Five small brackets hold a gas tube and a mouth frame together inside a vacuum chamber, and fix both to its walls. The set comes out through the mouth for cleaning. Measure forward from a stud's axis, toward the mouth, and up from the wall it stands on.

- Stud: M4, with a weld flange 5.5 mm in diameter and up to 1.4 mm high. Full thread starts at height 2.
- A dome nut presses on a washer 12 mm in diameter and 1 mm thick. It is only loosened, not removed, and the set is then drawn forward.
- Tube: stainless, 6.35 mm in diameter, running crosswise, its axis 12.35 mm forward at height 3.7.
- Frame: stainless 304, its flat rear face 20.8 mm forward, from height 0.5 to 11.
- Tube and frame weigh 0.8 kg; any one bracket may have to carry them.
- Oxygen plasma, up to 120 °C.
- 750 a year.

The bracket has to step over the tube and let go of its stud without the nut coming off. A Z-shaped strip with a forked foot does both.

The fork is 6 mm wide, clears the stud's flange and opens rearward, so the set slides out forward. The strip is 1.5 mm thick. The washer therefore clamps the foot and not the flange, and the nut starts at height 2.5, on full thread.

The tail lies on top of the tube at 6.85 mm, is welded to it, and runs on to the frame's rear face, where it is welded too, 304 to 304. The foot stays flat for 6 mm from the stud's axis, just the washer's radius.

Only about 2 mm of the riser is straight, too little for an ordinary V die, so an offset die in a press brake forms both bends at one stroke. Its tooling is cheap enough for 750 a year.

At 14 mm wide, one clip carrying the full 8 N some 20 mm beyond its washer sees 8 x 20 / 5.25 = 30 MPa.

CAD program (FreeCAD, mm):

```python
"""Ring clip. It ties the jet ring to the mouth frame; its forked foot slides under a dome nut's washer."""

import math
import FreeCAD as App
import Part
from FreeCAD import Vector

SHEET = 1.2  # the sheet in front of the chamber; the clip's own thickness is RING_CLIP_T
BAY_D = 378
WELD_RELIEF = 1.5
ROOM = 229
INNER = ROOM / 2
FLANGE_T = 6
FLANGE_Y = BAY_D - SHEET  # front face of the chamber's flange
ROOM_FRONT = FLANGE_Y - FLANGE_T
LIP_W = 228
TUBE = 6.35
RING = (LIP_W - TUBE) / 2
RING_STUD_Y = 350
RING_CLIP_T, RING_CLIP_FORK = WELD_RELIEF, 6  # the fork clears the stud's flange, and with a washer lifts the nut on to full thread
RING_CLIP_W, RING_CLIP_TOE, RING_CLIP_HEEL = 14, 6, 9


def at(x, z):
    """A point of the section, which lies on the clip's +y side."""
    return Vector(x, RING_CLIP_W / 2, z)


def bend(x, z, radius, start, end):
    """An arc of the section about x, z, between two angles in degrees."""
    angles = [math.radians(a) for a in (start, (start + end) / 2, end)]
    return Part.Arc(*[at(x + radius * math.cos(a), z + radius * math.sin(a)) for a in angles]).toShape()


rise, high = RING_CLIP_HEEL, INNER - RING + TUBE / 2
front = ROOM_FRONT - RING_STUD_Y
t = RING_CLIP_T
inside, outside = t, 2 * t  # bend radii
x1, z1 = rise - outside, outside  # centre of the lower bend
x2, z2 = rise + inside, high - inside  # centre of the upper bend

section = Part.Wire([
    Part.makeLine(at(-RING_CLIP_TOE, 0), at(x1, 0)),
    bend(x1, z1, outside, -90, 0),
    Part.makeLine(at(rise, z1), at(rise, z2)),
    bend(x2, z2, inside, 180, 90),
    Part.makeLine(at(x2, high), at(front, high)),
    Part.makeLine(at(front, high), at(front, high + t)),
    Part.makeLine(at(front, high + t), at(x2, high + t)),
    bend(x2, z2, outside, 90, 180),
    Part.makeLine(at(rise - t, z2), at(rise - t, z1)),
    bend(x1, z1, inside, 0, -90),
    Part.makeLine(at(x1, t), at(-RING_CLIP_TOE, t)),
    Part.makeLine(at(-RING_CLIP_TOE, t), at(-RING_CLIP_TOE, 0)),
])
clip = Part.Face(section).extrude(Vector(0, -RING_CLIP_W, 0))

# the fork's slot, round about the stud and open at the toe
half = RING_CLIP_FORK / 2
back = -2 * RING_CLIP_TOE
slot = Part.Wire([
    Part.makeLine(Vector(back, -half, 0), Vector(0, -half, 0)),
    Part.Arc(Vector(0, -half, 0), Vector(half, 0, 0), Vector(0, half, 0)).toShape(),
    Part.makeLine(Vector(0, half, 0), Vector(back, half, 0)),
    Part.makeLine(Vector(back, half, 0), Vector(back, -half, 0)),
])
clip = clip.cut(Part.Face(slot).extrude(Vector(0, 0, RING_CLIP_T)))

result = clip
Part.show(result)
```
